- One person swings a chromatography column over by this handle. The column turns on a horizontal pivot and locks every 45°, so there must be a grip upright, inverted and in between.
- Datum: the pivot axis, column upright. The column hangs on a vertical carrier, 60 mm wide and 30 mm deep. With its end plates it runs from 314 mm below the pivot to 264 mm above.
- The handle joins four round supports of 8 mm at the carrier's mid-depth. They end 55 mm either side of its centreline, 159 mm above and 203 mm below the pivot.
- Turning takes about 9 N m empty, a little more full. The hand may give 60 N.
- Room: 425 mm round the pivot; from mid-depth, 16 mm forward and 45 mm back.
- 2 to 30 °C, salt buffers, sodium hydroxide, wiped with 70% ethanol.
- 100 a year.

At 60 N, 9 N m needs a lever of 150 mm, so the grip must reach well away from the pivot. I make it a closed loop round the whole carrier, 130 × 676 mm outside. Its end runs lie 311 and 355 mm from the pivot, where the hand needs about 29 and 25 N, and one of them is on top whether the column is upright or inverted. Fingers have 42 and 36 mm between these runs and the end plates. The corners sweep a radius of 362 mm, inside the 425 mm allowed.

The loop is 10 mm rod in 316L, which bears the salt and the cleaning. Solid rod has no hollow to trap liquid. If 60 N at a corner, 152 mm beyond a support, bends one side alone, it sees 60 × 152/98 = 93 MPa, well below yield.

The corners are bent to 20 mm on the centreline. That stretches the outer fibres by 5/20 = 25%, which annealed 316L allows. The ends meet in the middle of the top run, where both are straight, and are butt-welded.

CAD program (OpenSCAD, mm):

```openscad
// Handle. A loop, butt-welded in the middle of its top.
// The origin is the loop's centre, 22 mm below the pivot axis at the carrier's mid-depth; y points up, z forward.

$fn = 96;

HANDLE_D = 10;
HANDLE_W = 120;
HANDLE_H = 666;
HANDLE_R = 20;
HANDLE_SEAM = 0.5;

eps = 0.01;

x = HANDLE_W / 2;
y = HANDLE_H / 2;

module rod(length) {
    cylinder(d = HANDLE_D, h = length + 2 * eps, center = true);
}

module bend() {
    rotate_extrude(angle = 90)
        translate([HANDLE_R, 0])
            circle(d = HANDLE_D);
}

module loop() {
    for (side = [-1, 1]) {
        translate([side * x, 0, 0])
            rotate([90, 0, 0])
                rod(HANDLE_H - 2 * HANDLE_R);
        translate([0, side * y, 0])
            rotate([0, 90, 0])
                rod(HANDLE_W - 2 * HANDLE_R);
    }
    for (i = [0, 1], j = [0, 1])
        mirror([i, 0, 0])
            mirror([0, j, 0])
                translate([x - HANDLE_R, y - HANDLE_R, 0])
                    bend();
}

difference() {
    loop();
    translate([0, y, 0])
        cube([HANDLE_SEAM, HANDLE_D + 2, HANDLE_D + 2], center = true);
}
```
